- Datum: robot centre on the floor, mm; front −y, up z.
- Sprung guard round the front of a 0.9 kg robot vacuum that meets furniture at 0.2 m/s. It moves 3 back and returns.
- Body behind it: wall of radius 131, ledge at z 61.6, deck at z 67 with its front edge at radius 124. The full radius of 139 resumes at (±139, 0).
- Two springs at x ±45, z 22.3: inside diameter 4.4, front seat y −114.9, rear wall y −100.9. Together they push 1.0 N at rest, 2.2 N at the stop.
- Chassis pockets round the springs: 7.6 wide, front wall's inner face y −116.7, part of it a rib of the upper shell, with a passage about 3.4 wide through it.
- In front of each pocket the body's wall has an opening 8 wide, from 6.1 on the −x side of the spring's axis to 1.9 on the +x side, z 17.5 to 24.3.
- At each end the body has an opening, y −47 to −11, z 17.5 to 24.3, over a tray rim 2 thick of outer radius 131.
- Room: radius 146, and 8 above the floor.
- 200,000 a year.

The springs absorb about 1.6 N × 3 mm = 5 mJ of the 18 mJ in a full-speed bump, so the bumper must also survive hitting its stops. I mould it in ABS with a 2.5 mm wall.

Two tongues taper from 3.7 to 2.2 mm and pass into the chassis pockets. Their 7 mm T heads stop the bumper going forward. A peg inside each spring meets the pocket's rear wall after exactly 3 mm. At its root the peg measures 2.9 × 3.4, or 4.5 across corners, so it grips the spring's 4.4 mm end coil.

A claw at each end reaches behind the tray's rim and keeps the ends from spreading. Ribs under the top flange run 0.2 mm above the ledge.

A lip 3 mm proud, below z 19.5, takes the first contact near the height of the springs. The grooved front panel is decoration; its grooves leave 1.1 mm of wall. Five slides form the panel and the undercuts.

The part in build123d (millimetres):

```python
"""Bumper."""

import functools
from math import radians, sqrt, tan
from build123d import *

ADD, CUT, KEEP, ASIDE = Mode.ADD, Mode.SUBTRACT, Mode.INTERSECT, Mode.PRIVATE
SIDES, AHEAD_ANGLE = (1, -1), -90.0
DRAFT = 0.6
R = 139.0
UNDER, SEAM, TOP = 9.0, 17.5, 67.0
CUTTER_TOP = TOP + 1
VALLEY_R = 128.8
VALLEY_Z = 63.8
CREST_R = 137.2
END_ANGLE, END_GAP = 21.0, 6.8  # the slanted gaps at the bumper's ends
BUMPER_LOW, FLANGE_Z, BUMPER_TRAVEL = 10.5, 61.8, 3.0
LIP_OUT, LIP_TOP, LIP_ARC = 3.0, 19.5, 160.0
PANEL_W, PANEL_H, PANEL_Z, PANEL_DEPTH, PANEL_SEAM = 124.0, 28.5, 41.3, 0.8, 0.8
GROOVES, GROOVE_PITCH, GROOVE_W, GROOVE_H, GROOVE_END_H, GROOVE_DEPTH = 19, 6.2, 2.0, 25.0, 15.0, 1.4
TONGUE_X, TONGUE_W, TONGUE_ROOT, TONGUE_TOP, PEG_H = 45.0, 2.2, 3.7, 24.0, 3.4
HEAD_Y, HEAD_W, HEAD_T = -116.7, 7.0, 1.8  # T head of the tongue
CLAW_X = 124.9
CLAW_Y = -16.0
CLAW_T = 2.4
CLAW_LOW = 14.7
SPRING_L = 14.0
SPRING_Y, SPRING_Z = HEAD_Y + HEAD_T, TONGUE_TOP - PEG_H / 2


def lean(height, angle=DRAFT):
    """How far a drafted wall draws in over its height."""
    return height * tan(radians(angle))


def pad(w, l, r=0.0, at=((0, 0),), turn=0.0):
    """Rectangles, with round corners if r is given."""
    with BuildSketch() as sketch:
        with Locations(*at):
            RectangleRounded(w, l, r, rotation=turn) if r else Rectangle(w, l, rotation=turn)
    return sketch.sketch


def span(x0, x1, y0, y1, r=0.0):
    return pad(abs(x1 - x0), abs(y1 - y0), r, [((x0 + x1) / 2, (y0 + y1) / 2)])


def outline(points, plane=Plane.XY):
    """A closed outline; a third number rounds that corner."""
    with BuildSketch(plane) as sketch:
        Polygon(*[p[:2] for p in points], align=None)
        for x, y, r in (p for p in points if len(p) == 3):
            fillet(sketch.vertices().sort_by_distance((x, y, 0))[0], r)
    return sketch.sketch


def drafted(sketch, z0, z1, angle=DRAFT, mode=ADD):
    """Extrudes a sketch from z0 to z1, drawn in toward z1."""
    start = Plane((0, 0, z0), x_dir=(1, 0, 0), z_dir=(0, 0, z1 - z0))
    solids = [Solid.extrude(Pos(0, 0, z0) * face, (0, 0, z1 - z0)) for face in sketch.faces()]
    if angle:
        solids = [s.draft([f for f in s.faces() if abs(f.normal_at().Z) < 0.5], start, angle) for s in solids]
    return add(solids, mode=mode)


def turned(points, mode=ADD, start=0.0):
    """Revolves an outline of (radius, z) about z, from the angle given."""
    return revolve(outline(points, Plane.XZ).rotate(Axis.Z, start), Axis.Z, mode=mode)


def end_y(x):
    return (abs(x) - R) * tan(radians(END_ANGLE))


def front_band(r, shift=0.0, blend=0.0):
    """What lies outside radius r and ahead of the slanted side gaps."""
    far, near = R + 12, 80
    with BuildSketch() as sketch:
        Polygon(*[(x, end_y(x) + shift) for x in (far, near, -near, -far)], (-far, -far), (far, -far), align=None)
        Circle(r, mode=CUT)
        if blend:
            fillet(sketch.vertices().sort_by_distance((0, 0, 0))[:2], blend)
    return sketch.sketch


def bumper_r(z):
    return R - lean(z - SEAM)


def lip(r, half, top, arc):
    with BuildPart() as bead:
        with BuildSketch(mode=ASIDE) as band:
            SlotArc(Edge.make_circle(r, start_angle=270 - arc / 2, end_angle=270 + arc / 2), 2 * half)
        drafted(band.sketch, BUMPER_LOW, top, 1)
        chamfer(bead.edges().group_by(Axis.Z)[-1], half - 0.5)
    return bead.part


@functools.cache
def bumper_skin():
    with BuildPart() as skin:
        turned([(0, BUMPER_LOW), (bumper_r(BUMPER_LOW), BUMPER_LOW), (bumper_r(TOP), TOP, 1.1), (CREST_R, TOP), (VALLEY_R, VALLEY_Z + 0.1, 0.8), (VALLEY_R - 0.1, FLANGE_Z), (0, FLANGE_Z)], start=-AHEAD_ANGLE)
        add(lip(R - 0.2, LIP_OUT + 0.2, LIP_TOP, LIP_ARC))
    return skin.part


def bumper_layer(depth, reach=R + 9):
    """What lies outside the bumper's face, and this deep in it."""
    with BuildPart() as layer:
        turned([(bumper_r(LIP_TOP) - depth, LIP_TOP), (reach, LIP_TOP), (reach, TOP), (bumper_r(TOP) - depth, TOP)], start=-AHEAD_ANGLE)
    return layer.part


def skid(place):
    """A rib under the flange that slides on the shell's ledge"""
    with BuildPart() as rib:
        drafted(place, TOP, FLANGE_Z)
        turned([(VALLEY_R - 0.1, FLANGE_Z), (R - 1, FLANGE_Z), (R - 1, TOP - 1.5), (VALLEY_R, FLANGE_Z + 1)], KEEP, -AHEAD_ANGLE)
    return rib.part


@functools.cache
def make_bumper():
    wall, face = 2.5, Plane((0, -R + 30, PANEL_Z), x_dir=(1, 0, 0), z_dir=(0, -1, 0))
    with BuildPart() as bumper:
        add(bumper_skin())
        turned([(0, BUMPER_LOW), (bumper_r(BUMPER_LOW) - wall, BUMPER_LOW), (bumper_r(TOP - 2.4) - wall, TOP - 2.4), (VALLEY_R - 0.1, FLANGE_Z), (0, FLANGE_Z)], CUT, -AHEAD_ANGLE)
        add(lip(R - 2, LIP_OUT, LIP_TOP - 2.4, LIP_ARC - 1), mode=CUT)
        drafted(front_band(100, -END_GAP), CUTTER_TOP, UNDER, mode=KEEP)
        # Panel and its grooves
        with BuildSketch(face):
            SlotOverall(PANEL_W, PANEL_H)
        add(extrude(amount=40, mode=ASIDE) & bumper_layer(PANEL_DEPTH), mode=CUT)
        with BuildSketch(face):
            SlotOverall(PANEL_W, PANEL_H)
            SlotOverall(PANEL_W - 2 * PANEL_SEAM, PANEL_H - 2 * PANEL_SEAM, mode=CUT)
            with GridLocations(GROOVE_PITCH, 0, GROOVES - 2, 1):
                SlotOverall(GROOVE_H, GROOVE_W, rotation=90)
            with GridLocations(GROOVE_PITCH * (GROOVES - 1), 0, 2, 1):
                SlotOverall(GROOVE_END_H, GROOVE_W, rotation=90)
        add(extrude(amount=40, mode=ASIDE) & bumper_layer(GROOVE_DEPTH), mode=CUT)
        # Tapered tongues with T head and spring peg; the spring's end coil grips the peg's root
        root = -sqrt((R - 1.5) ** 2 - TONGUE_X**2)
        for x in (s * TONGUE_X for s in SIDES):
            half = [(TONGUE_ROOT / 2, root), (TONGUE_W / 2, HEAD_Y - BUMPER_TRAVEL - 2.2), (TONGUE_W / 2, SPRING_Y)]
            drafted(outline([(x + s * a, y) for s in SIDES for a, y in half[::s]]), TONGUE_TOP, SEAM + 0.2)
            drafted(span(x - HEAD_W / 2, x + HEAD_W / 2, HEAD_Y, SPRING_Y), TONGUE_TOP, SPRING_Z - 3)
            drafted(span(x - TONGUE_W / 2, x + TONGUE_W / 2, HEAD_Y, SPRING_Y + SPRING_L - BUMPER_TRAVEL), TONGUE_TOP, TONGUE_TOP - PEG_H)
            drafted(span(x - 1.45, x + 1.45, HEAD_Y, SPRING_Y + 1.5), TONGUE_TOP, TONGUE_TOP - PEG_H)
            add(skid(span(x - TONGUE_ROOT / 2 - 0.1, x + TONGUE_ROOT / 2 + 0.1, root, HEAD_Y)))
        # A claw at each end slides between shell and tray, and hooks behind the tray's rim
        for s in SIDES:
            claw = span(s * CLAW_X, s * (R - wall), CLAW_Y - CLAW_T / 2, CLAW_Y + CLAW_T / 2)
            drafted(claw, TONGUE_TOP, SEAM + 0.2)
            drafted(pad(CLAW_T - 0.2, CLAW_T - 0.2, 0, [(s * (CLAW_X + CLAW_T / 2), CLAW_Y)]), SEAM + 0.2, CLAW_LOW, 8)
            add(skid(span(s * CLAW_X, s * R, CLAW_Y - CLAW_T / 2 - 0.1, CLAW_Y + CLAW_T / 2 + 0.1)))
    return bumper.part


result = make_bumper()
```
